A robot's bare neck post needs a cover that closes the gap between torso and head and looks like part of both. The post is 42 mm across; round it the torso's flat top, 102 mm long and 104 mm wide with the post in its middle, has an 88 mm opening, and the head's flat underside lies 120 mm above that top, fitted after the cover. In front, the jaw leaves about 40 mm from the post's axis at 10 mm below the head, and more further down. The cover carries no load, sees dry outdoor use, and is needed 50 times a year.

Head and torso already enclose this piece from above and below, so it needs no screws. It slips over the post and the head traps it. Its height of 117.5 mm leaves 2.5 mm, seen as a narrow shadow line under the head. A gap of 0.1 mm would be too little to keep the head from resting on the cover instead of on its own joint: a powder print of this height can come out 0.3% too high, which is 0.35 mm. The torso's top is such a print too, and the nearest screws of its front half sit 327 mm lower, which can add 0.98 mm. Warming by 20 degrees adds about 0.7 mm and paint about 0.2 mm, so 2.2 mm in all, for which the 2.5 mm have room.

It is a round, flared tube, printed in PA12 powder and painted, with a wall of 2.5 mm, measured level; square to the slope it thins to 2.1 mm at the foot. The foot is 104 mm across, which covers the 88 mm opening with 8 mm to spare all round. At front and back it overhangs the torso's flat top by 1 mm, and 1.5 mm of its wall still bears. From there it narrows in one smooth curve to 58 mm at the top and stays clear of the jaw.

At the top an inner collar, 8 mm high with a bore of 42.4 mm, centres it on the post. The foot simply stands on the torso. Below the collar the cover is hollow.

The part in FreeCAD (millimetres):

```python
"""Neck cover, upright round the post's axis. The torso's flat top is at z = 632, the head's underside at z = 752."""

import FreeCAD as App
import Part
from FreeCAD import Vector

WALL = 2.5
NECK = 42
NECK_COVER = [(52, 632), (43, 650), (35, 678), (29, 749.5)]  # radius, height; ends 2.5 below the head, since the prints can grow by 2.2


def flared(points):
    """An arc through the first three points, and a second arc that runs on tangentially to the last."""
    *flare, top = [Vector(r, 0, z) for r, z in points]
    lower = Part.Arc(*flare).toShape()
    chord = top - flare[-1]
    # the middle of the second arc lies halfway between the directions of tangent and chord
    halfway = lower.tangentAt(lower.LastParameter) + chord * (1 / chord.Length)
    middle = flare[-1] + halfway * (chord.Length / halfway.Length**2)
    return [lower, Part.Arc(flare[-1], middle, top).toShape()]


(foot, low), (_, high), guide = NECK_COVER[0], NECK_COVER[-1], NECK / 2 + 0.2
inside = [(r - WALL, z) for r, z in NECK_COVER[:-1]] + [(NECK_COVER[-1][0] - WALL, high - 8)]

# round the profile: up the outside, over the rim, down the inside and along the foot
edges = flared(NECK_COVER)
rim = [NECK_COVER[-1], (guide, high), (guide, high - 8), inside[-1]]
edges += Part.makePolygon([Vector(r, 0, z) for r, z in rim]).Edges
edges += reversed(flared(inside))
edges.append(Part.makeLine(Vector(inside[0][0], 0, low), Vector(foot, 0, low)))

profile = Part.Face(Part.Wire(edges))
cover = profile.revolve(Vector(0, 0, 0), Vector(0, 0, 1), 360)

result = cover
Part.show(result)
```
